Between the drum-shaped base of our robot and the flared skirt above it we want a coloured ring that closes the joint and hides both edges. It will also brush against walls.

Heights are from the top of the aluminium deck, a disc of 241 mm radius with six M4 threads at 234 mm radius, 60 degrees apart, one at the very front. The base's two half covers have an outer radius of 250 mm and are 3 mm thick; they end 0.2 mm below the deck's top and meet at the robot's sides. The skirt's lower edge hangs 5 mm up, with an outer radius of 247 mm and an inner one of 244, and must not be touched, since its size varies. The ring carries no load beyond knocks. Indoors, wiped daily, 500 a year.

A ring half a metre across that shows all round should have no joint, so it is one moulding. ABS coloured right through hides the scuffs that paint would show.

In section it has three limbs. A 3 mm shelf lies on the deck and takes six screws through 4.5 mm holes. An outer wall, 18 mm high and 502 mm across at its top, stands 0.7 to 1 mm proud of the covers. It overlaps the skirt's edge by 13 mm, with nearly 1 mm of air between them, and the shelf stays 2 mm below that edge. A spigot reaches 5 mm down inside the covers, 0.4 mm clear of them, and keeps their upper edges in line.

The upright walls are drafted, and the inner corners are rounded. Two gates on the hidden spigot, front and rear, halve the flow to a quarter turn, about 390 mm. The melt meets at the sides, over the covers' own seams.

CAD program (build123d, mm):

```python
"""Base ring."""

import math
from build123d import *

wall, thin_wall = 3, 2.5
draft = 1
seam = 0.4
corner_r = wall / 2
root_r = 0.5
clear = {2.5: 2.9, 3: 3.4, 4: 4.5, 5: 5.5, 6: 6.6, 8: 9}
drum_r = 250
ring_r, ring_h = 251, 18
ring_screw_r, ring_screws = 234, 6
STANDING = (Align.CENTER, Align.CENTER, Align.MIN)


def tan(degrees):
    return math.tan(math.radians(degrees))


def each(places, spots):
    return [place * spot for place in places for spot in spots]


def bore(places, d, depth, start=0, mode=Mode.SUBTRACT):
    """Plain holes along each place's z axis."""
    with Locations(*each(places, [Pos(0, 0, start)])):
        Cylinder(d / 2, depth, align=STANDING, mode=mode)


def turned(outline, mode=Mode.ADD):
    """Revolves an outline of (radius, z) about z; a third number rounds that corner."""
    with BuildSketch(Plane.XZ, mode=Mode.PRIVATE) as section:
        Polygon(*[corner[:2] for corner in outline], align=None)
        for r, z, radius in (corner for corner in outline if len(corner) > 2):
            fillet(section.vertices().sort_by_distance((r, z))[0], radius)
    revolve(Plane.XZ * section.sketch_local, Axis.Z, mode=mode)


ring_holes = [Rot(0, 0, 360 / ring_screws * (k + 0.5)) * Pos(ring_screw_r, 0) for k in range(ring_screws)]

lean, spigot = ring_h * tan(draft), drum_r - wall - seam
with BuildPart() as ring:
    turned([(ring_screw_r - 8, 0), (spigot - thin_wall, 0, root_r), (spigot - thin_wall + 0.3, -5), (spigot - 0.5, -5), (spigot, 0, root_r), (ring_r - lean, 0),
            (ring_r, ring_h), (ring_r - wall, ring_h), (ring_r - wall - lean / 2, wall, corner_r), (ring_screw_r - 8, wall)])
    fillet(ring.edges().group_by(Axis.Z)[-1].sort_by(SortBy.RADIUS)[-1], 1.5)
    bore(ring_holes, clear[4], wall)

result = ring.part
```
